Design the carriage that carries the camera head along a slider; 4,000 a year. Origin: its centre, at the rails' mid-height; Y to the rear.

- Rails: faces 96 mm apart. Bumpers: 308 mm apart, for 203.2 mm of travel. At assembly it passes under a deck at Z 12.
- Four shoes at X ±39.5: bodies 14 x 6.3 mm, 18 mm ears, backs at Y ±44.2. Behind the rear two, springs 5 mm wide and 8 long.
- Head stud at Y 14: 17 mm flange at Z 1, tenon 11 mm round, 8.5 across flats, 1.7 deep; M5 screw from below. It brings 3.5 Nm.
- Folded head: 36 mm barrel, axis at Z 23, front at Y -27; lowest point Z 2.6.
- Belt clamps at X ±14.5, Y -40: tabs' tops at Z 3.1, M2.5 screws, M3 tension screws at Z 1.6. Their jaws, 12 mm long and up to Z 7.9, reach out through the front wall to the belt; each clamp shifts by 4 mm along X. Pull 62 N.
- Lid at Z -3.2: M2.5 screws at X ±45, Y ±31.
- Home magnet, 6 x 3 mm, inside the left end at Z 6.

So many seats in one thin piece call for die casting. Milled, the carriage would start as a 103 x 95 x 14.6 mm block of 386 g. In A380 the walls can be 1.2 mm.

The 103 mm length leaves 1 mm to each bumper at the ends of travel. The top, at Z 11.4, passes 0.6 mm under the deck. The recess has its floor at Z 1, which clears the folded head by 1.6 mm, and its walls lean 7 degrees.

Under the stud stands a 17 mm boss. Its pocket has flats, so panning torque doesn't reach the M5 screw. Ribs lead from the boss to the walls.

The notches for shoes and clamps open downward, so the die forms them without slides. Each rear shoe has a channel for its spring, and the channel's end is the shoe's backstop.

Threads are tapped afterwards in a jig. Holes through both ends let a key reach the tension screws.

The part in CadQuery (millimetres):

```python
"""Carriage."""

import math
import cadquery as cq

SIDES = (1, -1)
BALL_Y = 14
HEIGHT = 27
SKIN = 1.5
TOP = HEIGHT / 2
BORE_TOP = HEIGHT / 2 - SKIN
BELT_GROOVE = (2.9, 8.2)
BELT_Z = 3.9
FLANGE_T = 0.8
FLANGE_Z = BELT_Z - FLANGE_T
CAR_L, CAR_W, CAR_R, CAR_BOTTOM, CAR_SHOULDER, CAR_CROWN_R, CAR_WALL = 103, 95, 3, -3.2, 9, 2500, 1.2
CAR_TOP = BORE_TOP - 0.6  # passes under the deck
RECESS, RECESS_FLOOR, RECESS_DRAFT, RECESS_BLEND = (37, 62, 15), 1, 7, 2.6
TENON_FLATS, TENON_H, STUD_BOSS = 8.5, 1.7, 17  # keys the stud against pan torque
SHOE_X = 39.5
SHOE_L = 14
SHOE_H = 6.3
SHOE_BACK = 44.2
SHOE_SPRING_D = 5
SHOE_SPRING_L = 8
MAGNET_D, MAGNET_T, MAGNET_X, MAGNET_Z = 6, 3, 1.7 - CAR_L / 2, 6  # trips the board's home sensor about 7 mm before the left end
CLAMP_X = 14.5
CLAMP_L = 12
CLAMP_T = 3
CLAMP_SCREW_Y = -40
CLAMP_TRAVEL = 4
TENSION_BOSS_X, TENSION_Z = 35, FLANGE_Z - CLAMP_T / 2
COVER_SCREWS = [(sx * 45, sy * 31) for sx in SIDES for sy in SIDES]
COVER_THREAD_L, CLAMP_THREAD_L = 7.2, 5.3
STEM_D = 11
CENTRE = [(0, 0)]


def rounds(places, d, z0, z1, draft=0, plane="XY"):
    """Round bosses or holes of diameter d at z0, which narrow toward z1 by the draft."""
    return cq.Workplane(plane).workplane(offset=z0).pushPoints(places).circle(d / 2).extrude(z1 - z0, taper=draft)


def rectangles(places, size):
    """Rectangles of size (length, width, corner radius)."""
    length, width, radius = size
    sketch = cq.Sketch().push(places).rect(length, width).reset()
    return sketch.vertices().fillet(radius).reset() if radius else sketch


def pads(places, size, z0, z1, taper=0):
    """Pads or pockets of size (length, width, corner radius) at z0, which narrow toward z1 by the taper."""
    return cq.Workplane("XY", origin=(0, 0, z0)).placeSketch(rectangles(places, size)).extrude(z1 - z0, taper=taper)


def inset(size, by):
    return (size[0] - 2 * by, size[1] - 2 * by, size[2] - by)


def pair(x, y=0):
    return [(x, y), (-x, y)]


def carriage_hull(wall=0):
    """The carriage's outside, or the room inside its wall: drafted sides, a chamfer, a slight crown and the head's recess."""
    size, shoulder = inset((CAR_L, CAR_W, CAR_R), wall), CAR_SHOULDER - 0.4 * wall
    waist = inset(size, (shoulder - CAR_BOTTOM) * math.tan(math.radians(1.5)))
    floor = RECESS_FLOOR - 1.4 * wall
    mouth = inset(RECESS, -wall - (TOP - RECESS_FLOOR) * math.tan(math.radians(RECESS_DRAFT)))
    chamfered = (
        cq.Workplane("XY", origin=(0, 0, shoulder))
        .placeSketch(
            rectangles(CENTRE, waist),
            rectangles(CENTRE, (waist[0] - 8, waist[1] - 8, waist[2])).moved(cq.Location((0, 0, 4))),
        )
        .loft(ruled=True)
    )
    crown_edge = CAR_TOP - wall - CAR_W ** 2 / (2 * CAR_CROWN_R)
    crown = (
        cq.Workplane("YZ", origin=(-CAR_L, 0, 0))
        .moveTo(CAR_W, CAR_BOTTOM)
        .lineTo(CAR_W, crown_edge)
        .threePointArc((0, CAR_TOP - wall), (-CAR_W, crown_edge))
        .lineTo(-CAR_W, CAR_BOTTOM)
        .close()
        .extrude(2 * CAR_L)
    )
    x, y = mouth[0] / 2 + 1, mouth[1] / 2 + 1
    return (
        pads(CENTRE, size, CAR_BOTTOM, shoulder, 1.5)
        .union(chamfered)
        .intersect(crown)
        .cut(pads(CENTRE, mouth, TOP, floor, RECESS_DRAFT))
        .edges(cq.selectors.BoxSelector((-x, -y, shoulder), (x, y, TOP)))
        .fillet(RECESS_BLEND - wall)
        .edges(cq.selectors.BoxSelector((-x, -y, floor - 0.01), (x, y, floor + 0.01)))
        .fillet(1.5 + wall)
    )


def carriage_notches():
    """What is left out of the skirt, for the shoes and the belt clamps."""
    shoes = [((sx * SHOE_X, sy * CAR_W / 2), SHOE_L + 0.1, CAR_BOTTOM + SHOE_H + 0.05) for sx in SIDES for sy in SIDES]
    clamps = [(place, CLAMP_L + CLAMP_TRAVEL + 1, BELT_GROOVE[1]) for place in pair(CLAMP_X, -CAR_W / 2)]
    notches = cq.Workplane()
    for (x, y), length, top in shoes + clamps:
        half, flare = length / 2, (top - CAR_BOTTOM) * math.tan(math.radians(3))
        notch = [(x - half - flare, CAR_BOTTOM), (x + half + flare, CAR_BOTTOM), (x + half, top), (x - half, top)]
        notches = notches.union(cq.Workplane("XZ", origin=(0, y + 2.2, 0)).polyline(notch).close().extrude(4.4))
    return notches


def carriage_casting():
    spring = SHOE_BACK - SHOE_SPRING_L / 2
    foot, cheek = MAGNET_D / 2 + 0.15, MAGNET_D / 2 + 0.03
    cradle = (
        cq.Workplane("YZ", origin=(MAGNET_X, 0, 0))
        .moveTo(foot, 0)
        .lineTo(cheek, MAGNET_Z)
        .threePointArc((0, MAGNET_Z + cheek), (-cheek, MAGNET_Z))
        .lineTo(-foot, 0)
        .close()
        .extrude(2 * MAGNET_T)
    )
    # a channel for each shoe's spring, whose end is the shoe's backstop, and a cradle for the magnet
    seats = (
        pads(pair(SHOE_X, spring - 1.15), (SHOE_SPRING_D + 3.6, SHOE_SPRING_L + 1.4, 0.5), TOP, CAR_BOTTOM, 1)
        .cut(pads(pair(SHOE_X, spring + 0.9), (SHOE_SPRING_D + 0.5, SHOE_SPRING_L + 2, 0), CAR_BOTTOM, TOP, 1))
        .union(pads(pair(SHOE_X, spring - 1), (1.5, SHOE_SPRING_L - 1, 0), TOP, SHOE_SPRING_D / 2 + 0.2, 1))
        .union(pads([(MAGNET_X + 1, 0)], (MAGNET_T + 1.6, MAGNET_D + 3.2, 0), TOP, MAGNET_Z - MAGNET_D / 2, 1))
        .cut(cradle)
    )
    # bosses and ribs
    inside = (
        seats
        .union(rounds(COVER_SCREWS, 6, TOP, CAR_BOTTOM, 1.5))
        .union(pads([(math.copysign(CAR_L / 2 - 3, x), y) for x, y in COVER_SCREWS], (7, 2.2, 0), TOP, CAR_BOTTOM + 1, 1.5))
        .union(pads(pair(TENSION_BOSS_X, 3.9 - SHOE_BACK), (5.6, 8.3, 1), TOP, CAR_BOTTOM + 1, 1.5))
        .union(pads(pair(TENSION_BOSS_X, -SHOE_BACK - 0.7), (4.6, 4, 0), TOP, CAR_BOTTOM + SHOE_H + 0.4, 1.5))
        .union(pads(pair(SHOE_X + 4.5, 2.25 - SHOE_BACK), (2.4, 5, 0.8), TOP, CAR_BOTTOM + 1, 1.5))
        .union(pads(pair(CLAMP_X, CLAMP_SCREW_Y), (9, 5.6, 2), TOP, FLANGE_Z, 1.5))
        .union(rounds([(0, BALL_Y)], STUD_BOSS, RECESS_FLOOR, CAR_BOTTOM, 5))
        .union(pads([(0, BALL_Y)], (CAR_L, 2, 0), TOP, CAR_BOTTOM + 0.5, 1.5))
    )
    for s in SIDES:
        inside = inside.cut(
            cq.Workplane("XZ", origin=(0, BALL_Y + 2, 0))
            .polyline([(s * 20, CAR_BOTTOM), (s * 53, CAR_BOTTOM), (s * 53, 7)])
            .close()
            .extrude(4)
        )
    inside = (
        inside
        .union(pads(CENTRE, (2, RECESS[1] - 2, 0), RECESS_FLOOR, CAR_BOTTOM + 0.5, 3))
        .intersect(carriage_hull(CAR_WALL / 2))
    )
    tenon = (
        cq.Workplane(cq.Plane(origin=(0, BALL_Y, RECESS_FLOOR), xDir=(1, 0, 0), normal=(0, 0, -1)))
        .placeSketch(cq.Sketch().circle(STEM_D / 2 + 0.15).rect(TENON_FLATS + 0.25, 2 * STEM_D, mode="i"))
        .extrude(TENON_H + 0.2, taper=2)
    )
    return (
        carriage_hull()
        .cut(carriage_hull(CAR_WALL))
        .cut(carriage_notches())
        .union(inside)
        .cut(tenon)
        .cut(rounds([(0, BALL_Y)], 5.8, RECESS_FLOOR, CAR_BOTTOM, 3))
    )


def tapped(places, d, pitch, z, depth):
    """Blind tapped holes from z, drilled two pitches deeper; a negative depth runs down."""
    drilled = rounds(places, d - pitch, z, z + depth + math.copysign(2 * pitch, depth))
    return rounds(places, d, z, z + depth).union(drilled)


carriage = (
    carriage_casting()
    .cut(tapped(COVER_SCREWS, 2.5, 0.45, CAR_BOTTOM, COVER_THREAD_L))
    .cut(tapped(pair(CLAMP_X, CLAMP_SCREW_Y), 2.5, 0.45, FLANGE_Z, CLAMP_THREAD_L))
)
for s in SIDES:  # thread for the tension screw, and the way to it for the key
    carriage = (
        carriage
        .cut(rounds([(CLAMP_SCREW_Y, TENSION_Z)], 3, s * (TENSION_BOSS_X - 4), s * CAR_L / 2, plane="YZ"))
        .cut(rounds([(CLAMP_SCREW_Y, TENSION_Z)], 3.3, s * (TENSION_BOSS_X + 5), s * CAR_L / 2, plane="YZ"))
    )

result = carriage
```
